Five leads leave the back of a charging socket through a retainer; this part closes it and takes the pull on the leads. Datum: the retainer's front face on its axis, z rearward, mm.

1. Retainer: a 47 round plate to z = 4.5, then tubes to z = 24. Rubber lead seals sit in the tubes' open ends and must be kept in. Between the plate and the housing lies a 3 mm silicone gasket, which must be pressed to 2.4 mm.
2. Leads: 5.5 at (±7.85, 6.8); 8.9 at (0, -10.6); 1.7 at (±10.65, -5.6).
3. Three 2.9 x 32 screws at (0, 18.7) and (±13, -13.4) pass through the retainer into posts that start at z = 2, with pilot holes to z = -9.5.
4. A cable tie 4.8 wide draws the leads together behind the part, which must back them.
5. Live 250 V contacts inside; flame class V-0.
6. -30 to +50 °C outside.
7. 20,000 a year.

The cap is a moulded cup in PA6-GF30 V0, stiff enough to press on the retainer and rated for live parts.

- **Cup:** 47 mm across with a 2 mm wall. Its rim rests on the retainer's plate at z = 4.5, and its 2.5 mm end wall lies on the tubes at z = 24, shutting the seals in.
- **Screws:** three inner posts carry the clamping force to the plate. With heads at z = 26.5, the 32 mm screws bite 7.5 mm into the housing's posts.
- **Lead holes:** 0.2 mm over each jacket at the seals, widening rearward for draft.
- **Saddle post:** it stands 10 mm behind the cap, with a groove for each lead. The three large leads stand 0.7 mm proud of it and the thin ones about 0.4 mm, so the tie bites into every jacket before it lands on the post. The post narrows by 0.1 mm all round toward its end, so without a lip only friction would keep the tie from sliding off with the leads. Its two side flanks, between the thin leads and the 5.5 mm ones, therefore each have a lip 1 mm high and 7 mm long from z = 35 to the post's end at 36.5, formed by side slides in the mould. That leaves 8.5 mm between the end wall and the lips for the 4.8 mm tie, which must be fitted against the lips: from the end wall it could slide 3.7 mm and leave the pull to the contacts.
- **Coring:** the post is hollow from inside, which avoids a thick lump that would sink.

CAD program (CadQuery, mm):

```python
"""AC rear cap. Presses the retainer on the gasket and shuts the wire seals in; a tie clamps the five leads in the saddles of its hollow post"""

from math import acos, atan2, cos, dist, pi, radians, sin, tan
import cadquery as cq

DRAFT = 0.5
WALL = 2
PLAY = 0.2
FLANGE_T = 4
POWER_AT, SIGNAL_AT, EARTH_AT = [(-7.85, 6.8), (7.85, 6.8)], [(-10.65, -5.6), (10.65, -5.6)], (0, -10.6)
DC_FLOOR = -6
DECK = DC_FLOOR - FLANGE_T  # the housing's face under the gasket, measured from the front of the housing's flange; it doesn't shape this part
BASE_T = 4.5
AC_TAIL = dict(floor=-DECK, ring=4, cord=1, shoulder=7, collar=9, collar_t=2, barrel=5.4, length=13, bore=3.5, depth=9, lead=5.5, seat=8, seat_l=6)
EARTH_TAIL = dict(floor=-DECK, ring=3, cord=1, shoulder=6, collar=12.6, collar_t=2, barrel=9, length=15, bore=7, depth=12, lead=8.9, seat=11.4, seat_l=6)
SIGNAL_TAIL = dict(floor=-DECK, ring=2, cord=1, shoulder=4.6, collar=5.6, collar_t=2, barrel=2.6, length=13, bore=1.4, depth=4, lead=1.7, seat=4.2, seat_l=6)
AC_CONTACTS = [(POWER_AT, AC_TAIL), ([EARTH_AT], EARTH_TAIL), (SIGNAL_AT, SIGNAL_TAIL)]
SCREW_HOLE = 3.3
SCREW_BOSS = 6.6
REAR_D, RETAINER_L, CAP_T = 47, 24, 2.5
CAP_SCREWS = [(0, 18.7), (-13, -13.4), (13, -13.4)]
SADDLE_H = 10
TIE_BITE = 0.7
LIP_Z, LIP_H, LIP_W = 35, 1, 7  # the lips behind the tie end short of the lead holes
SADDLE_CORES = [(0, -1, 16, 5.6), (0, 3, 5.6, 7.6), (-6.6, -5, 3.2, 6), (6.6, -5, 3.2, 6)]  # x, y, width, height


def rod(d, start, end, taper=DRAFT, places=((0, 0),)):
    """A round boss or cored hole at each place: d across at z = start, narrowing toward z = end."""
    length = abs(end - start)
    direction = cq.Vector(0, 0, 1 if end > start else -1)
    cone = cq.Solid.makeCone(d / 2, d / 2 - length * tan(radians(taper)), length, cq.Vector(0, 0, 0), direction)
    return (
        cq.Workplane("XY", origin=(0, 0, start))
        .pushPoints(list(places))
        .eachpoint(lambda loc: cone.moved(loc), True)
    )


def tie_outline(z, grow=0):
    """The line of a cable tie that is drawn tight into the jackets of the five AC leads."""
    leads = [(at, max(tail["lead"] / 2 - TIE_BITE, tail["lead"] / 4) + grow) for places, tail in AC_CONTACTS for at in places]
    leads.sort(key=lambda lead: atan2(lead[0][1], lead[0][0]))
    outs = [
        atan2(b[1] - a[1], b[0] - a[0]) - acos((r - s) / dist(a, b))
        for (a, r), (b, s) in zip(leads, leads[1:] + leads[:1])
    ]

    def rim(lead, angle):
        (x, y), radius = lead
        return (x + radius * cos(angle), y + radius * sin(angle))

    outline = cq.Workplane("XY", origin=(0, 0, z)).moveTo(*rim(leads[0], outs[-1]))
    for i, lead in enumerate(leads):
        first, last = outs[i - 1], outs[i]
        if i > 0:
            outline = outline.lineTo(*rim(lead, first))
        middle = first + (last - first) % (2 * pi) / 2
        outline = outline.threePointArc(rim(lead, middle), rim(lead, last))
    return outline.close().val()


def saddle_core():
    core = cq.Workplane("XY")
    for x, y, width, height in SADDLE_CORES:
        core = core.union(
            cq.Workplane("XY", origin=(x, y, RETAINER_L))
            .placeSketch(cq.Sketch().rect(width, height).vertices().fillet(1.5))
            .extrude(SADDLE_H, taper=1)
        )
    return core


top = RETAINER_L + CAP_T
post = cq.Solid.makeLoft([tie_outline(top), tie_outline(top + SADDLE_H, -0.1)], True)
# A lip on each side flank keeps the tie from sliding off with the leads; side slides in the mould form it
lip_block = cq.Solid.makeLoft([tie_outline(z, LIP_H - 0.1) for z in (LIP_Z, top + SADDLE_H)], True)
lips = cq.Workplane("XY").box(REAR_D, LIP_W, 2 * REAR_D).intersect(cq.Workplane(obj=lip_block))

cap = (
    rod(REAR_D, BASE_T, top)
    .edges(">Z")
    .fillet(1.2)
    .cut(rod(REAR_D - 2 * WALL, BASE_T, RETAINER_L))
    .union(rod(SCREW_BOSS, BASE_T, RETAINER_L, -DRAFT, CAP_SCREWS))
    .cut(rod(SCREW_HOLE, top, BASE_T, -DRAFT, CAP_SCREWS))
    .union(cq.Workplane(obj=post))
    .union(lips)
    .cut(saddle_core())
)
for places, tail in AC_CONTACTS:
    cap = cap.cut(rod(tail["lead"] + PLAY, RETAINER_L, top + SADDLE_H, -DRAFT, places))

result = cap
```
